One person must lift off this cover from half of a robot body's long side: 15 kg at most, pane included. From the centre seam (x) and the sill's underside (y), the body ends at x = 1,150 and y = 1,010 mm. M8 threads lie at (220, 988), (850, 988), (50, 896), (464, 536), (592, 424), (1,114.5, 288), (1,114.5, 722) and (50, 154). A pane behind takes M5 screws at (232, 666), (398, 522), (564, 377), (730, 233), (408, 75), (634, 75), (59, 365) and (59, 588). A gusset fills the inner corner up to x + y = 235. A corner plate's edge runs from (917, 43) to (983, 227), then level outward. Guard screws at y = 22 stay free. Two handles have M6 screws 132 mm apart. Left and right are both needed, 120 a year.

Weight settles the material: in 3 mm 5052 the sheet weighs 6.6 kg, in steel it would weigh 19 kg before the pane. It is laser-cut and stays flat, without bends, so the same piece serves left or right when turned over.

The window is a triangle whose edges run 21 mm inside the pane's screws, with 25 mm corner radii. Its inner corner is cut off at 45°, which keeps the opening 30 mm clear of the gusset. The lower edge stops at y = 43, above the guard screws, and the outline steps round the corner plate with a 3 mm seam.

M8 screws get 10 mm holes, because the threads sit in a welded frame and need a millimetre each way. One handle lies level near the top and one stands upright near the outer edge.

The part in CadQuery (millimetres):

```python
"""Door. Flat, so that it serves either hand when turned over."""

from math import cos, radians, sin, tan
import cadquery as cq

WIDTH = 2300
HEIGHT = 2200
SILL_Z = 1190
SKIN, SEAM = 3, 3
LEG = 65
FRAME_X = WIDTH / 2 - SKIN
LEG_X = FRAME_X - LEG / 2
BRACE_ANGLE, BRACE_FOOT = 41, (1055, 22)
SLOPE = tan(radians(BRACE_ANGLE))


def on_brace(x, below=0):
    """The point at x of a line that runs parallel to the brace, so far below its axis."""
    return x, BRACE_FOOT[1] + (BRACE_FOOT[0] - x) * SLOPE - below / cos(radians(BRACE_ANGLE))


DOOR_BOTTOM, DOOR_TOP = 43, HEIGHT - SILL_Z
CORNER_IN = 917
CORNER_SHOULDER = 983
CORNER_TOP = 227
WINDOW_X, WINDOW_Y, WINDOW_BELOW, WINDOW_CUT, WINDOW_R = 80, 96, 75, 102, 25
WINDOW_SCREW_OUT = 21
WINDOW_SCREWS = [*(on_brace(232 + 166 * k, WINDOW_BELOW - WINDOW_SCREW_OUT) for k in range(4)),
                 *((x, WINDOW_Y - WINDOW_SCREW_OUT) for x in (408, 634)),
                 *((WINDOW_X - WINDOW_SCREW_OUT, y) for y in (365, 588))]
TOP_SCREWS_X, TOP_SCREW_Y, BRACE_SCREWS_X, GUSSET_SCREW = (220, 850), 988, (50, 464, 592), (50, 154)
DOOR_LEG_SCREWS_Y = (288, 722)
DOOR_SCREWS = [*((x, TOP_SCREW_Y) for x in TOP_SCREWS_X), *map(on_brace, BRACE_SCREWS_X),
               *((LEG_X, y) for y in DOOR_LEG_SCREWS_Y), GUSSET_SCREW]
HANDLE_PITCH = 132
DOOR_HANDLES = [(412, 914, 0), (1052, 632, 90)]  # x, y, angle
SKIN_HOLE = 10  # for M8; the frame's threads are drilled from jigs after welding
CLEAR = {3: 3.4, 4: 4.5, 5: 5.5, 6: 6.6, 8: 9, 12: 14}


def handle_screws(handles):
    return [(x + s * cos(radians(a)), y + s * sin(radians(a)))
            for x, y, a in handles for s in (-HANDLE_PITCH / 2, HANDLE_PITCH / 2)]


def window_outline(cut):
    """The window's edge; cut is the corner that clears the gusset."""
    x, y = WINDOW_X, WINDOW_Y
    peak = on_brace(x, WINDOW_BELOW)
    return [(x, y + cut), (x + cut, y), (x + (peak[1] - y) / SLOPE, y), peak]


shoulder = (CORNER_SHOULDER - 2, CORNER_TOP + SEAM)

window = (
    cq.Workplane("XY")
    .polyline(window_outline(WINDOW_CUT)).close()
    .extrude(SKIN)
    .edges("|Z").fillet(WINDOW_R)
)

door = (
    cq.Workplane("XY")
    .polyline([(SEAM / 2, DOOR_BOTTOM), (CORNER_IN - SEAM, DOOR_BOTTOM), shoulder,
               (WIDTH / 2, CORNER_TOP + SEAM), (WIDTH / 2, DOOR_TOP), (SEAM / 2, DOOR_TOP)]).close()
    .extrude(SKIN)
    # every corner but the shoulder, then the shoulder
    .edges("|Z").filter(lambda e: abs(e.Center().x - shoulder[0]) > 1).fillet(3)
    .edges(cq.selectors.NearestToPointSelector((*shoulder, SKIN / 2))).fillet(12)
    .cut(window)
    .faces(">Z").workplane(origin=(0, 0, SKIN))
    .pushPoints(DOOR_SCREWS).hole(SKIN_HOLE)
    .pushPoints(WINDOW_SCREWS).hole(CLEAR[5])
    .pushPoints(handle_screws(DOOR_HANDLES)).hole(CLEAR[6])
)

result = door
```
